One hundred times a year, the open underside of a robot arm's base must be closed by a part that also carries the supply socket and the earth connection. Relative to the arm's axis and the base's foot face, the base has a 156 mm mouth inside a recess of 177 mm diameter and 2.5 mm depth, with four M3 threads on a 166 mm circle starting at 20°; the part has to come out downward through a 184 mm hole to bare an 80 mm circuit board, 30 mm up, whose wires hang down 22 mm. The socket has an M20 x 1.5 neck and a 24 mm nut, the earth stud is M4, and the only load is the pull of a cable.

This is a lid with two fittings, so a flat disc is enough. 5052-H32 sheet doesn't rust, conducts to the earth stud and cuts cleanly on a laser; no bending is needed.

At 2 mm thick the disc lies 0.5 mm inside the foot face. Its 176 mm diameter rests on a 10 mm wide ledge and passes the 184 mm hole with 4 mm to spare all round. Four 3.4 mm holes match the M3 threads.

The socket's hole is 20.3 mm and lies 60 mm from the axis. The nut's inner corner is then at least 46 mm out, beyond the board's 40 mm radius, and the soldered wires can rise beside the board. The 4.5 mm earth hole, 52 mm out, clears it too.

The model, in FreeCAD:

```python
"""Socket plate. Closes the base from below, and comes out downward to bare the circuit board.
The origin is on the arm's axis at the plate's underside, 0.5 above the base's foot face; z points up into the base."""

import math

import FreeCAD as App
import Part
from FreeCAD import Vector

SOCKET_PLATE_R = 88
SOCKET_PLATE_T = 2
SOCKET_SCREW_R = 83
SOCKET_AT = (60, 0)
EARTH_AT = (36, -38)
CLEAR = {2: 2.4, 2.5: 2.9, 3: 3.4, 4: 4.5, 5: 5.5, 6: 6.6, 8: 9, 10: 11}


def hole(r, x, y):
    return Part.makeCylinder(r, SOCKET_PLATE_T + 2, Vector(x, y, -1))


holes = []
for i in range(4):
    a = math.radians(20 + 90 * i)
    holes.append(hole(CLEAR[3] / 2, SOCKET_SCREW_R * math.cos(a), SOCKET_SCREW_R * math.sin(a)))
holes.append(hole(10.15, *SOCKET_AT))
holes.append(hole(CLEAR[4] / 2, *EARTH_AT))

plate = Part.makeCylinder(SOCKET_PLATE_R, SOCKET_PLATE_T).cut(holes)

result = plate
Part.show(result)
```
